Through this part a sliding frame opens and shuts a chip socket's door, at both ends at once. Sizes in mm with the door shut: x from the socket's centre along the hinge, y towards it, z up from the underside.

- Door pins, 1.96 across, at y 3.5, z 23.5. Frame pins, 1.96 across, at y 26.7, z 22.
- On each side it runs in a gap from x = 26.6 to 28.0 between moving links.
- A further pin, 1.96 across, crosses that gap at y 8, z 19.7 and must not touch. Against this part it shifts up to 0.9 (up and towards the hinge) and 0.25 back.
- Load: 56 N of thrust on each side.
- Opening: the frame pins drop 13 and the part turns 83°. The frame's top is then at z 14.
- A thermal head works above the chip, within y = 15; its carrier passes at z 33.
- 125 °C; 1,000 a year.

Both ends of the door should move together, so I make the two arms and a bridge from one blank: 1.2 mm quarter-hard stainless, laser cut and bent twice. The 1.2 mm leaves 0.1 mm on each face in the gap. The pin holes are reamed after bending, so that they line up across 55 mm.

The bridge is a strip 2.2 mm wide at y = 20.1, clear of the thermal head, and its top is at z = 28.4. When the part has turned 83° it lies about 1 mm above the lowered frame.

The further pin passes through a round notch, 1.8 mm in radius, in the arm's lower edge. The notch is centred 0.5 mm off the pin, on the side to which the pin shifts most. That leaves 5.2 mm of height, and the thrust line runs 1.3 mm off its middle. Thrust and bending together make about 23 MPa, so the arm is sized by its pins and clearances and not by strength.

The part in CadQuery (millimetres):

```python
"""Yoke."""

import cadquery as cq

FRAME_PIVOT = (26.7, 22)
NOSE_PIN = (3.5, 23.5)
MIDDLE_PIN = (8, 19.7)
PLATE_X = 25.5
SHEET_T = 1
SIDE_PLAY, YOKE_T, LINK_R = 0.1, 1.2, 2.5
INNER_LINK_X = PLATE_X + SIDE_PLAY
YOKE_X = INNER_LINK_X + SHEET_T + SIDE_PLAY
BRIDGE_Y, BRIDGE_W, BRIDGE_BEND_Z = 20.1, 2.2, 26
PIN_HOLE = 2


def yoke_arm():
    """One arm up to the bridge's bend, in the socket's y and z."""
    low, top, neck = NOSE_PIN[1] - LINK_R, NOSE_PIN[1] + 3.6, BRIDGE_BEND_Z - 0.6
    near, far, nose = BRIDGE_Y - BRIDGE_W / 2, BRIDGE_Y + BRIDGE_W / 2, NOSE_PIN[0] - LINK_R
    tail_y, tail_z = FRAME_PIVOT
    return (
        cq.Workplane("YZ", origin=(YOKE_X, 0, 0))
        .polyline([(nose, low), (tail_y, tail_z - LINK_R), (tail_y, tail_z + LINK_R), (far, neck), (far, BRIDGE_BEND_Z),
                   (near, BRIDGE_BEND_Z), (near, neck), (near - 1.5, neck), (near - 4, top), (nose, top)])
        .close()
        .extrude(YOKE_T)
        .edges("|X and <Y").fillet(LINK_R)
        .pushPoints([FRAME_PIVOT]).circle(2.8).extrude(YOKE_T)
        .pushPoints([(MIDDLE_PIN[0] + 0.3, MIDDLE_PIN[1] + 0.4)])  # the middle pin passes freely
        .circle(1.8).cutBlind(YOKE_T)
        .pushPoints([NOSE_PIN, FRAME_PIVOT]).circle(PIN_HOLE / 2).cutBlind(YOKE_T)
    )


arms = yoke_arm().mirror("YZ", union=True)

bridge_plane = cq.Workplane("XZ", origin=(0, BRIDGE_Y, BRIDGE_BEND_Z - YOKE_T))
inside = (
    bridge_plane.rect(2 * YOKE_X, 4 * YOKE_T)
    .extrude(BRIDGE_W, both=True)
    .edges("|Y").fillet(YOKE_T)
)
below = (
    cq.Workplane(origin=(0, BRIDGE_Y, BRIDGE_BEND_Z - 6 * YOKE_T))
    .box(4 * YOKE_X, 2 * BRIDGE_W, 6 * YOKE_T, centered=(True, True, False))
)
bridge = (
    bridge_plane.rect(2 * (YOKE_X + YOKE_T), 6 * YOKE_T)
    .extrude(BRIDGE_W / 2, both=True)
    .edges("|Y").fillet(2 * YOKE_T)
    .cut(inside)
    .cut(below)
)

result = arms.union(bridge)
```
